The laboratory sticks a 55 × 30 mm label on each of two horizontal arms that go down into fresh water, and the arms' slotted faces offer no flat place for it. Each arm is a 60 mm square aluminium profile with two 8 mm slots along its side, centred 15 mm above and below the middle and 9 mm deep, which take M6 slot nuts. The part has to give the label an unbroken surface at any point along the arm; it carries no load beyond handling, and two are needed a year.

A flat plate bridges the slots. It is 5 mm aluminium sheet, cut on the laser and anodised, like the arm it touches under water.

With hardly any load, one M6 screw in the lower slot is enough, and the plate can be moved along the arm. An M6 × 12 screw reaches 7 mm into the 9 mm slot.

The plate is 64 × 60 mm. Its hole lies 10 mm below the middle, which leaves 35 mm of clear height above a 10 mm screw head, so the 30 mm label fits without being pierced. The plate then hangs 5 mm below the arm. Only friction stops it from turning, which is acceptable for a label.

CAD program (OpenSCAD, mm):

```openscad
// Arm plate.

$fn = 96;

plate_r = 5;  // corners of cut plates
profile = 60;
arm_plate_l = 64;
arm_plate_t = 5;
arm_plate_up = 10;
clear_m6 = 6.6;
eps = 0.01;

module holed_plate(w, h, t, holes, d) {
    difference() {
        linear_extrude(t)
            offset(r = plate_r)
                square([w - 2 * plate_r, h - 2 * plate_r], center = true);
        for (p = holes)
            translate([p[0], p[1], -eps])
                cylinder(d = d, h = t + 2 * eps);
    }
}

module arm_plate() {
    holed_plate(arm_plate_l, profile, arm_plate_t, [[0, -arm_plate_up]], clear_m6);
}

arm_plate();
```
